- A lift-out 20 L tank hangs between two beams of a drone. One of these under each beam keeps it from jumping out.
- Datum: middle of the beam's underside, x outboard, z up. The beam's inner edge is at x = -19.
- Tank: side wall at x = -39, with a pocket 22 wide, 18 high and 11 mm deep. The pocket's lower ledge is at z = -14.7. The tank's bottom edge is rounded to 6 mm.
- Guide under the beam: a track 15.4 wide and 13.4 mm deep, with bridges below it at x = -29 to -21 and 7.5 to 15.5. A lug 7.2 mm wide stands in the track at x = 12 to 15.5, on a 3 mm web from x = 7.5.
- A 7.5 mm coil spring bears on the lug, 26 mm long when fitted, and pushes inward.
- Load: 430 N upward from the ledge, near the tip.
- The tank must push it back when lowered; a finger must draw it and leave it open.
- Spray and mud; 6,000 a year.

Moulded in PA6-GF30, the catch is a channel 15 mm wide and 13 mm high with 3.5 mm walls, open toward the beam. The spring lies inside it against a cross wall at x = -14. From x = -5.5 to 7.5 it is open to mud from below, so it needs rinsing from below, with the catch home: held open, the floor covers all but 1 mm of this gap.

The tip reaches 9 mm into the pocket, to x = -48. The load acts 27 mm beyond the beam's edge: 430 x 27 / 225 mm3 is about 52 MPa at the walls' upper edges, which moist glass-filled nylon bears. Above a 1.5 mm land the tip slopes back at 35 degrees from the upright, so the descending tank pushes it aside. The slope's top still stands 1 mm inside the line of the tank's wall, where the tank's rounded bottom edge meets it.

The floor stops at x = -5.5. This leaves a window for the guide's lug and web, which stop the catch at both ends of a 13 mm stroke. At 12 mm a notch 1.5 mm deep in the underside drops over the outer bridge and keeps the catch open. A tab hangs 14 mm down at the tail for the finger.

The part in CadQuery (millimetres):

```python
"""Tank catch."""

import math
import cadquery as cq

DRAFT = 1
RIB_DRAFT = 0.55
RIB = 2.2
BEAM_X = 146
TANK_SECTION = [(-24, -93), (24, -91), (38, -84), (92, -82), (116, -56), (116, -24), (107, -14), (107, 14), (116, 24), (116, 50), (92, 76), (-24, 80)]  # the front flute stands out as a rib
CATCH_W, CATCH_H, CATCH_WALL, CATCH_PLAY = 15, 13, 3.5, 0.2
CATCH_REACH, CATCH_STROKE = 9, 13  # into the tank's pocket, and from stop to stop
CATCH_RAMP, CATCH_LAND = 35, 1.5  # the lead-in, in degrees from the upright, and the tip under it
CATCH_SEAT, CATCH_TAIL, CATCH_TAB = -14, 15.5, 14  # the spring's seat, and the pull tab's inner face and drop
CATCH_HOLD, CATCH_NOTCH = 12, 1.5  # drawn this far, its notch drops over the guide's end and keeps it open
GUIDE_BRIDGE = 8


def tan(angle):
    return math.tan(math.radians(angle))


FLUTE_X = TANK_SECTION[6][0]
CATCH_TIP, CATCH_Z = FLUTE_X - CATCH_REACH - BEAM_X, -CATCH_PLAY - CATCH_H
CATCH_FLOOR, CATCH_CHANNEL = CATCH_Z + CATCH_WALL, CATCH_W / 2 - CATCH_WALL
GUIDE_STOP = CATCH_TAIL - GUIDE_BRIDGE


def catch_notch(half=CATCH_W):
    shoulder, top = CATCH_TAIL - CATCH_HOLD, CATCH_Z + CATCH_NOTCH
    flat = shoulder - GUIDE_BRIDGE - 1
    return (
        cq.Workplane("XZ")
        .polyline([(shoulder, CATCH_Z), (shoulder, top), (flat, top), (flat - 4 * CATCH_NOTCH, CATCH_Z)])
        .close()
        .extrude(half, both=True)
    )


# A channel that slides under a beam with its spring inside. The tank's sole pushes it back by the ramp, and it shoots into the tank's pocket
top, end = -CATCH_PLAY, CATCH_TAIL + CATCH_WALL

# The channel is widest at its open top
spread = 2 * CATCH_H * tan(RIB_DRAFT)
channel = (
    cq.Workplane("YX", origin=((CATCH_TIP - 1 + CATCH_TAIL) / 2, 0, top))
    .rect(2 * CATCH_CHANNEL + spread, CATCH_TAIL - CATCH_TIP + 1 + spread)
    .extrude(CATCH_H, taper=RIB_DRAFT)
)
floor_start, floor_end = CATCH_TIP - 2, GUIDE_STOP - CATCH_STROKE
floor = (
    cq.Workplane("XY", origin=((floor_start + floor_end) / 2, 0, CATCH_Z))
    .rect(floor_end - floor_start, CATCH_W)
    .extrude(CATCH_WALL, taper=RIB_DRAFT)
)
seat = (
    cq.Workplane("XY", origin=(CATCH_SEAT - RIB / 2, 0, CATCH_FLOOR))
    .rect(RIB, CATCH_W)
    .extrude(top - CATCH_FLOOR, taper=RIB_DRAFT)
)

body = (
    cq.Workplane("XY", origin=((CATCH_TIP + end) / 2, 0, CATCH_Z))
    .placeSketch(cq.Sketch().rect(end - CATCH_TIP, CATCH_W).vertices().fillet(1))
    .extrude(CATCH_H, taper=RIB_DRAFT)
)
tab = (
    cq.Workplane("YX", origin=((CATCH_TAIL + end) / 2, 0, CATCH_Z))
    .placeSketch(cq.Sketch().rect(CATCH_W, CATCH_WALL).vertices().fillet(1))
    .extrude(CATCH_TAB, taper=DRAFT)
)
land = CATCH_Z + CATCH_LAND
ramp = (
    cq.Workplane("XZ")
    .polyline([(CATCH_TIP, land), (CATCH_TIP + CATCH_H * tan(CATCH_RAMP), land + CATCH_H), (CATCH_TIP, land + CATCH_H)])
    .close()
    .extrude(CATCH_W, both=True)
)

result = body.union(tab).cut(ramp).cut(channel.cut(floor).cut(seat)).cut(catch_notch())
```
